- Closes the front of a charging dock's head and keeps rain and hands off the circuit board and live terminals inside.
- Datum: floor, middle plane, and the plane of two screw bosses at ±53 mm, 146 mm up, for 4.2 mm screws.
- Opening to fill, one half (sideways, up): (232, 0), (139, 167, R48), (0, 201, R378).
- The opening's rim is flush with the head's curved front. In the middle this stands 15 mm before the datum plane at 147 mm up and 13 mm before it at the top, and lies 42 mm behind it at the floor; at the opening's lower corners it lies 51 mm behind.
- A passage runs through the head to an opening in its back wall, 96 mm to each side at 19 mm up and 49 mm at 117 mm up. The wall lies 28 mm behind the datum plane at the passage's roof and about 75 mm at its foot.
- A 6 mm cable, already connected to the board, drops into the passage 28 mm to the right of the middle, seen from the front, and 8 mm behind the datum plane.
- A 3 mm boundary wire leaves at floor level in the middle.
- Room in front: 25 mm.
- Outdoors, sun and rain. 30,000 a year.

The cover has to be a lid and the lining of the passage at once, so I make them one moulding. ASA keeps its colour and toughness in sunlight.

The face is about 3 mm thick, thinning to 2 mm at its foot, where it leans most, and sits inside the opening with roughly 0.4 mm of gap. From it a tube 2.7 mm thick runs back to the rear wall, so the passage stays open while the board's room is closed off. The tube tapers 2 degrees, which lets the mould draw it straight along the passage.

The cable is already plugged in when the cover goes on. Its slot in the tube's roof is therefore open at the back, 8 mm wide at its closed end, and slides over the cable. The boundary wire gets a small arch at the foot, 10 mm across outside, with a 6 mm bore. The bore narrows toward the back for the mould's sake, and a 5 mm one would end only 2.8 mm above the floor and pinch the 3 mm wire by 0.2 mm. This one ends 3.3 mm high, which leaves the wire almost 0.3 mm of room.

Two cups reach back to the screw bosses. Their floors are 3 mm thick, and the screw heads sink below the face.

CAD program (CadQuery, mm):

```python
"""Dock cover. X runs back, Y to the left as seen from the front, Z up from the floor; the plane of the screw bosses is x = -608."""

import math
import cadquery as cq

WALL = 3  # of the dock
ROOT_COVE = 1.2
DRAFT = 0.8
CLEAR_D = 4.6
PLATE_TOP = 11.5
HEAD = [(238, -6, 0), (141, 169, 50), (0, 204, 380)]  # one side: (y, z, radius)
HEAD_FACE = [(-8, -556, 6), (17, -587, 12), (52, -607, 19), (95, -619, 25), (145, -624, 32), (210, -621, 40)]  # z, x in the middle, sweep back at y = 220
HEAD_BACK = [(-596, 215, 0), (-574, 105, 400), (-540, PLATE_TOP + 2, 85), (-490, 3, 0)]
HEAD_FRONT_X = -625
HEAD_RIM = 2.8
TUNNEL = [(99, 17, 5), (50, 119, 16)]
COVER_SCREW_Y, COVER_SCREW_Z, COVER_JOINT_X = 53, 146, -608
DOCK_PLUGS = {"lead": (-34, 8, -90, "XH2"), "loop": (28, -16, 0, "XH2")}  # on the board
SIDE_VIEW = "XZ"  # sketches in (x, z); its normal points to -Y
FRONT_VIEW = "YZ"  # sketches in (y, z); its normal points to +X


def slope(degrees):
    return math.tan(math.radians(degrees))


def whole(half):
    """A plan outline from the corners of one side."""
    return [*half, *[(x, -y, r) for x, y, r in half[::-1] if y]]


def arch(half):
    """An outline in front view from the corners of one side."""
    return [*half, *[(-y, z, r) for y, z, r in half[::-1] if y]]


def outline(on, level, corners, grow=0.0):
    """A closed wire through corners (x, y, radius), with every side moved outward by grow."""
    if sum(a[0] * b[1] - a[1] * b[0] for a, b in zip(corners, [*corners[1:], corners[0]])) < 0:
        corners = corners[::-1]
    points, stops = [cq.Vector(c[0], c[1], 0) for c in corners], []
    for k, corner in enumerate(points):
        come, go = (corner - points[k - 1]).normalized(), (points[(k + 1) % len(points)] - corner).normalized()
        turn = math.atan2(come.cross(go).z, come.dot(go))
        out = cq.Vector(come.y + go.y, -come.x - go.x, 0).normalized()
        point = corner + out * (grow / math.cos(turn / 2))
        if corners[k][2] and abs(turn) > 1e-3:
            radius = max(corners[k][2] + (grow if turn > 0 else -grow), 0.4)
            reach, sag = radius * abs(math.tan(turn / 2)), math.copysign(radius / math.cos(turn / 2) - radius, turn)
            stops.append((point - come * reach, point - out * sag, point + go * reach))
        else:
            stops.append((point,))

    wire = cq.Workplane(on).workplane(offset=level).moveTo(stops[0][0].x, stops[0][0].y)
    for k, stop in enumerate(stops):
        if k:
            wire = wire.lineTo(stop[0].x, stop[0].y)
        if len(stop) == 3:
            wire = wire.threePointArc((stop[1].x, stop[1].y), (stop[2].x, stop[2].y))
    return wire.close()


def prism(corners, start, end, draft, grow=0.0):
    """A front view outline drawn from x = start to end; draft narrows it toward the end."""
    first = outline(FRONT_VIEW, start, corners, grow).val()
    last = outline(FRONT_VIEW, end, corners, grow - abs(end - start) * slope(draft)).val()
    return cq.Workplane(obj=cq.Solid.makeLoft([first, last], True))


def peg(place, d, start, end, draft=DRAFT):
    """A round pin along X at (y, z), d across at start; draft narrows it toward the end."""
    foot = cq.Plane(origin=(start, *place), xDir=(0, 1, 0), normal=(math.copysign(1, end - start), 0, 0))
    length = abs(end - start)
    if not draft:
        return cq.Workplane(foot).circle(d / 2).extrude(length)
    return cq.Workplane(obj=cq.Solid.makeCone(d / 2, d / 2 - length * slope(draft), length).moved(cq.Location(foot)))


def is_inside_corner(body, edge):
    """Whether two faces meet in a sharp inside corner along the edge."""
    faces = edge.ancestors(body, "Face").Faces()
    if len(faces) != 2:
        return False
    middle = edge.positionAt(0.5)
    a, b = (face.normalAt(middle).normalized() for face in faces)
    return a.cross(b).Length > 0.5 and body.isInside(middle + (a - b) * 0.1)


def eased(points, rounds):
    """Cuts the corners of a line of points."""
    points = [cq.Vector(p) for p in points]
    for _ in range(rounds):
        cuts = [a + (b - a) * t for a, b in zip(points, points[1:]) for t in (0.25, 0.75)]
        points = [points[0], *cuts[1:-1], points[-1]]
    return points


def even(net, count):
    """Rows at even steps along a net whose corners are rounded off."""
    fine = list(zip(*(eased(line, 5) for line in zip(*net))))
    run = [0]
    for a, b in zip(fine, fine[1:]):
        run.append(run[-1] + sum((q - p).Length for p, q in zip(a, b)))
    rows = []
    for k in range(count):
        s = run[-1] * k / (count - 1)
        i = min(sum(r <= s for r in run), len(run) - 1)
        rows.append([p + (q - p) * ((s - run[i - 1]) / (run[i] - run[i - 1])) for p, q in zip(fine[i - 1], fine[i])])
    return rows


def behind_face(sink=0.0):
    """All that lies behind the head's front face, sink further in."""
    sections = []
    for row in even([[(x + sweep * 1.4, -260, z), (x, 0, z), (x + sweep * 1.4, 260, z)] for z, x, sweep in HEAD_FACE], 16):
        a, b, c = (p + cq.Vector(sink, 0, 0) for p in row)
        corners = [c, cq.Vector(200, 260, c.z), cq.Vector(200, -260, a.z), a]
        front = cq.Edge.makeBezier([a, b * 2 - (a + c) * 0.5, c])
        sections.append(cq.Wire.assembleEdges([front, *[cq.Edge.makeLine(p, q) for p, q in zip(corners, corners[1:])]]))
    return cq.Workplane(obj=cq.Solid.makeLoft(sections))


def before_back(sink=0.0):
    """All that lies in front of the head's back wall, sink further in."""
    corners = [*HEAD_BACK, (HEAD_BACK[-1][0], -20, 0), (-700, -20, 0), (-700, HEAD_BACK[0][1], 0)]
    return outline(SIDE_VIEW, -300, corners, -sink).extrude(600)


COVER_SCREWS = [(side * COVER_SCREW_Y, COVER_SCREW_Z) for side in (-1, 1)]
LOOP_SLOT = [(x, y - DOCK_PLUGS["loop"][0], r) for x, y, r in whole([(-606, 4, 3.5), (-570, 6.5, 0)])]  # way for the loop's cable through the tunnel's roof

edge, back = -HEAD_RIM, HEAD_FRONT_X + 60
cover = prism(arch(HEAD), HEAD_FRONT_X - 5, back + 20, 0.6, edge).cut(behind_face(WALL + 0.2))
cover = cover.union(prism(arch(TUNNEL), HEAD_FRONT_X, -532, 2, WALL + 0.5).intersect(before_back(WALL + 0.3)))
for place in COVER_SCREWS:
    cover = cover.union(peg(place, 13.4, COVER_JOINT_X, HEAD_FRONT_X - 5, -DRAFT))
cover = cover.intersect(behind_face())

body = cover.val()
cover = cover.edges().filter(lambda e: is_inside_corner(body, e)).fillet(ROOT_COVE)

cover = cover.union(peg((0, 0.5), 10, -577, -565, -2))  # arch for the boundary wire
cover = cover.cut(peg((0, 0.5), 6, -578, -555, 1))  # clears the 3 mm wire at its narrow back end too
cover = cover.cut(prism(arch(TUNNEL), HEAD_FRONT_X - 2, -530, 2, 0.8))
cover = cover.cut(cq.Workplane("XY", origin=(-250, 0, 0.5)).rect(900, 600).extrude(-60.5))
for place in COVER_SCREWS:
    cover = cover.cut(peg(place, 9, COVER_JOINT_X - WALL, HEAD_FRONT_X - 5, -DRAFT))
    cover = cover.cut(peg(place, CLEAR_D, COVER_JOINT_X, HEAD_FRONT_X, 0))
cover = cover.cut(outline("XY", 105, LOOP_SLOT).extrude(25))

result = cover
```
